Joins a thin steel control rod to the horn of a model-sized aircraft's control surface. Six per aircraft, 18,000 a year.

Distances from the pin's axis, along the rod:
- Horn: blade 1.6 thick at the eye, rounded to 2.5 mm radius around it. The blade widens away from the eye and turns against the rod as the surface moves.
- Pin: steel, 2 mm, headed, with a clip; 5.5 mm between head and clip.
- Rod: 1.2 mm wire with a rolled M1.4 x 0.3 thread, 8 mm long; its end stands 12 mm from the pin at the nominal setting. The linkage's length is trimmed by screwing it in or out.
- Force: 10.7 N push or pull with the servo stalled.
- Open to air, grass and light dirt; no lubrication.

The joint needs a fork, a cross hole and a fine thread in a piece 20 mm long. PA6 runs dry on a steel pin and moulds cheaply at this number. The mould parts through the middle of the fork. The 2.1 mm pin hole and the M1.4 thread are cut afterwards in a jig.

The fork is 5.2 wide, which leaves 0.3 mm of float on the 5.5 mm pin. Its gap of 2.4 gives the 1.6 mm blade about 0.4 on each side, and it is 9 deep so that the blade can turn without meeting the floor. Beside the pin hole the two cheeks keep 2 x 1.4 x 1.9 = 5.3 mm², so 10.7 N makes 2 MPa.

The shank narrows to 3.6 and is threaded for 9 mm. The rod is screwed in by 6 mm at the nominal setting; its 8 mm of thread leaves 2 mm for shortening the linkage. The fork's end is rounded by 1.5 mm.

The part in build123d (millimetres):

```python
"""Clevis."""

from build123d import *

EYE_D = 2.1
CLEVIS_LENGTH, CLEVIS_WIDTH, CLEVIS_HEIGHT, CLEVIS_SHANK, FORK_GAP, FORK_DEPTH = 18, 5.2, 4, 3.6, 2.4, 9
WIRE_THREAD = 1.4
BASE = (Align.CENTER, Align.CENTER, Align.MIN)
CUT = Mode.SUBTRACT


def along(origin, direction):
    return Plane(origin, z_dir=direction).location


def clevis_blank():
    with BuildPart() as clevis:
        with BuildSketch():
            edge = [(-CLEVIS_LENGTH, CLEVIS_SHANK / 2), (-FORK_DEPTH - 3, CLEVIS_SHANK / 2), (-FORK_DEPTH, CLEVIS_WIDTH / 2), (CLEVIS_HEIGHT / 2 + 0.4, CLEVIS_WIDTH / 2)]
            Polygon(*[(x, -y) for x, y in edge], *reversed(edge), align=None)
            SlotOverall(2 * FORK_DEPTH, FORK_GAP, mode=CUT)
        extrude(amount=CLEVIS_HEIGHT / 2, both=True)
        fillet(clevis.edges().filter_by(Axis.Y).group_by(Axis.X)[-1], 1.5)
    return clevis.part


with BuildPart() as clevis:
    add(clevis_blank())
    Cylinder(EYE_D / 2, 2 * CLEVIS_WIDTH, rotation=(90, 0, 0), mode=CUT)
    with Locations(along((-CLEVIS_LENGTH, 0, 0), (1, 0, 0))):
        Cylinder(WIRE_THREAD / 2, CLEVIS_LENGTH - FORK_DEPTH + 1, align=BASE, mode=CUT)

result = clevis.part
```
